On each of three slides, something on the carriage must pass through fork-shaped light sensors to report home and both limits; that makes 600 pieces yearly. Datum is the line through two M3 threads, 16 mm apart, in the carriage's upright side face. The sensors' slots open 13 mm below that line and end 25 mm below it. They are 3.5 mm wide, from 1 mm behind the face to 2.5 mm in front of it. Each limit sensor's centre stands 1 mm short of where the flag's centre is when the carriage meets its buffer, and must switch 6 mm before that point.

A flat T of 1.5 mm DC01 is enough. Lying on the carriage face, it runs in the 3.5 mm slot with 1 mm free on each side.

The tongue's width sets the switching point. With 6 mm to go, the flag's centre is 5 mm from the sensor's centre, so its edge must lead by 5 mm and the tongue is 10 mm wide. It reaches 22 mm below the screws, 9 mm into the slot and 3 mm clear of its end.

The head of the T is 28 x 12 mm with two 3.4 mm holes. The piece is cut by laser with rounded corners, needs no bending, and is zinc plated.

CAD program (build123d, mm):

```python
"""Sensor flag."""

from functools import cache
from build123d import *

CLEARANCE = {3: 3.4, 4: 4.5, 5: 5.5, 6: 6.6, 8: 9}
UP = (0, 0, 1)
LEFT = (-1, 0, 0)
RIGHT = (1, 0, 0)
AFT = (0, 1, 0)
CUT = Mode.SUBTRACT
SKIN = 1.5
FLAG_W = 10
LOW = (Align.CENTER, Align.CENTER, Align.MIN)


def both(size, about=0):
    return (about - size, about + size)


def frame(origin, x, z):
    return Plane(origin, x_dir=x, z_dir=z).location


def on(way, xs, ys, zs):
    """Places on a face that looks along way; each coordinate is one number or several."""
    many = lambda v: v if hasattr(v, "__iter__") else (v,)
    across = AFT if way in (LEFT, RIGHT) else RIGHT
    return [frame((x, y, z), across, way) for x in many(xs) for y in many(ys) for z in many(zs)]


def lifted(places, by):
    return [p * Pos(0, 0, by) for p in places]


def rod(d, z, places=(Location(),), mode=Mode.ADD):
    with Locations(*lifted(places, min(z))):
        Cylinder(d / 2, abs(z[1] - z[0]), align=LOW, mode=mode)


def outline(points, plane=Plane.XY):
    """A face inside corners (x, y) or (x, y, radius)."""
    face = Face(Wire.make_polygon([p[:2] for p in points]))
    for x, y, r in (p for p in points if len(p) == 3):
        face = face.fillet_2d(r, [face.vertices().sort_by_distance((x, y, 0))[0]])
    return plane * (face if face.normal_at().Z > 0 else -face)


def mirrored(half):
    """The corners of a section that is symmetric about x = 0, from those of its right half."""
    return [*half, *[(-p[0], *p[1:]) for p in reversed(half)]]


def drilled(places, d, depth):
    rod(d, (-depth, 0), places, CUT)


SENSOR_HOLES = on(UP, both(8), 0, 0)


@cache
def make_sensor_flag():
    with BuildPart() as flag:
        extrude(outline(mirrored([(FLAG_W / 2, -22, 1), (FLAG_W / 2, -6, 1), (14, -6, 2), (14, 6, 2)])), SKIN)
        drilled(lifted(SENSOR_HOLES, SKIN), CLEARANCE[3], SKIN)
    return flag.part


result = make_sensor_flag()
```
